A circuit breaker's moulded case has an accessory pocket on each side of its front. One holds an auxiliary switch with 220 V DC terminals. This part closes the pocket, so that a fitter's fingers cannot reach them. Datum: the lower screw insert; "out" is away from the breaker's centre.

- Pocket mouth, in a flat face: from 36 in to 73 out, up to 123 above; lower edge 15 below at the outer end, 6 above round the datum, 11 below at the inner end.
- In the switch's pocket, two slots for leads, 9 high and open to the front, run on from the mouth to 54 in. They lie 5 below and 45 above.
- M4 inserts at the datum and at 18 out, 129 above.
- A 16 diameter spacer stands on the case at 23 out, 8 below.
- The trip unit's face begins 38 in and must stay uncovered.
- Case screws' washers, 12 diameter, lie on the case's face at 83 out, 45 above, and at 44.5 in, 11 above.
- The switch lies 8 behind the case's face. A finger's push, taken as 50 N, must not reach it.
- Insulating, up to 40 °C.
- The two pockets are mirror images; 1000 lids a year.

A flat cover over live terminals should not conduct if it comes loose, so this is a plate of GPO-3 laminate, 2 thick. It is cut from sheet, which needs no tool at 1000 a year.

The plate is 114 x 158 with corners of 4 radius. It laps the pocket's mouth by 3.5 on the outer side, 6 below and 14 above, where it also reaches the upper screw. On the inner side the lap is only 1.5, because the trip unit begins 0.5 beyond. The outer edge stops 0.5 short of a case screw's washer. Past the inner edge, 16.5 of each lead slot stays open; at 9 high it does not let in a finger, taken as 12 thick.

Two 4.5 holes take the M4 screws. A 17 hole lets the spacer through with 0.5 all round, so the spacer stands on the case and does not clamp the laminate.

Resting on the pocket's rim, the plate gives by about 1 mm under 50 N at its middle, with 8 available.

Both faces are alike. Turned over, the same lid fits the mirrored pocket.

CAD program (CadQuery, mm):

```python
"""Pocket lid."""

import cadquery as cq

SIDES = (-1, 1)
CLEAR = {3: 3.4, 4: 4.5, 5: 5.5, 6: 6.6, 8: 9, 10: 11, 12: 13.5}  # clearance holes
PITCH = 135
LID, LID_T, LID_SCREWS = (74.5, 188.5, 216, 374), 2, ((112, 237), (130, 366))
FOOT_BOLTS = [(s * PITCH, 229) for s in SIDES]


def seen_from(origin, *points):
    return [(p[0] - origin[0], p[1] - origin[1]) for p in points]


datum = LID_SCREWS[0]
(left, bottom), (right, top) = seen_from(datum, LID[::2], LID[1::2])

# keeps fingers off the terminals in an accessory pocket
lid = (
    cq.Workplane("XZ", origin=((left + right) / 2, 0, (bottom + top) / 2))
    .box(right - left, top - bottom, LID_T)
    .edges("|Y")
    .fillet(4)
    .copyWorkplane(cq.Workplane("XZ", origin=(0, -LID_T / 2, 0)))
    .pushPoints(seen_from(datum, *LID_SCREWS))
    .hole(CLEAR[4])
    .pushPoints(seen_from(datum, FOOT_BOLTS[1]))
    .hole(17)
)

result = lid
```
